- A steel drawer in a rack box must stay shut until pulled. Two of these pieces, one at each side, hold it; the same piece must serve left and right.
- Datum: box centre x = 0, rack front y = 0, rearward positive, lower edge of the rack ears z = 0, upward positive.
- It sits on the inner face of the mild steel side, x = 216.
- It acts on the end of the drawer's 1 mm rear wall, at x = 206, front face y = 223.2 when shut. The wall covers z = 5 to 36.
- Other drawer parts pass below z = 15.
- Each piece should resist opening with 5 to 17 N, and closing should feel lighter.
- 500 openings, -20 to +60 °C, indoors.
- 8,000 a year.

A bent strip can be both spring and catch. I use hard 301 stainless, 0.5 x 12 mm, blanked and formed across the grain, then tumbled.

A 20 mm foot lies on the side and is spot-welded there. From it an arm runs 36 mm rearward and leans inward at 18°, to a crest 2 mm past the wall's end. Behind the crest the strip turns back at 40°. Closing climbs the 18° slope, opening the 40° one, so the drawer shuts more easily than it opens.

I estimate 10 N per spring at opening, to be tested. Bending the arm about 3.7 mm, preload included, takes some 180 N·mm; over a section modulus of 0.5 mm³ that is 360 MPa, low for hard 301.

The model shows the spring as the shut drawer holds it. For the preload, the arm must be formed 2.5° further in, to 20.5°, which puts the free crest 1.6 mm further inward. Formed as drawn, the spring would have no preload and give only about half the force. Closing meets the 20.5° at first, still well under 40°.

The bends have 2 mm inside radii, four thicknesses. The strip is symmetrical about its width, so one piece fits both sides. Corners are rounded to 2 mm.

The model, in CadQuery:

```python
"""Catch spring, on the right side, as the shut drawer holds it; free, its arm leans in 2.5 degrees more.

x and y are the box's. z = 0 is the middle of the strip's width, which sits at z = 26 in the box.
"""

from math import atan2, cos, radians, sin, tan
import cadquery as cq

PANEL_T = 1.2
PANEL_Y = 1
PANEL_BACK = PANEL_Y + PANEL_T
T = 1
BODY_W = 434
STROKE = 220
WALL_Y = PANEL_BACK + T + STROKE
WALL_W = 412
CATCH_T = 0.5
CATCH_R = 2
CATCH_W = 12
CATCH_FOOT = 20
CATCH_ARM = 36
CATCH_TIP = 7
CATCH_BITE = 2
CATCH_RAMP = 40
CREST_X = WALL_W / 2 - CATCH_BITE
CREST_Y = WALL_Y - CATCH_BITE / tan(radians(CATCH_RAMP)) - CATCH_T / 2 / sin(radians(CATCH_RAMP))
CATCH_LINE = [((BODY_W - CATCH_T) / 2 - T, CREST_Y - CATCH_ARM - foot) for foot in (CATCH_FOOT, 0)]
CATCH_LINE += [(CREST_X + run * sin(radians(CATCH_RAMP)), CREST_Y + run * cos(radians(CATCH_RAMP))) for run in (0, CATCH_TIP)]


def sheet_sides(middle_line, thickness):
    """Corners of the left and right sides of a folded sheet, from the corners of its middle line."""
    headings = [atan2(y1 - y0, x1 - x0) for (x0, y0), (x1, y1) in zip(middle_line, middle_line[1:])]
    left, right = [], []
    for (x, y), before, after in zip(middle_line, headings[:1] + headings, headings + headings[-1:]):
        reach = thickness / 2 / cos((after - before) / 2)
        middle = (before + after) / 2
        dx, dy = -reach * sin(middle), reach * cos(middle)
        left.append((x + dx, y + dy))
        right.append((x - dx, y - dy))
    return left, right


left, right = sheet_sides(CATCH_LINE, CATCH_T)

spring = (
    cq.Workplane("XY", origin=(0, 0, -CATCH_W / 2))
    .polyline(left + right[::-1])
    .close()
    .extrude(CATCH_W)
)

# The arm bends to the left, the tip back to the right
for inside, outside in ((left[1], right[1]), (right[2], left[2])):
    spring = spring.edges(cq.selectors.NearestToPointSelector((*inside, 0))).fillet(CATCH_R)
    spring = spring.edges(cq.selectors.NearestToPointSelector((*outside, 0))).fillet(CATCH_R + CATCH_T)

# Round the corners of both ends
spring = spring.edges().filter(lambda edge: abs(edge.Length() - CATCH_T) < 0.001).fillet(CATCH_R)

result = spring
```
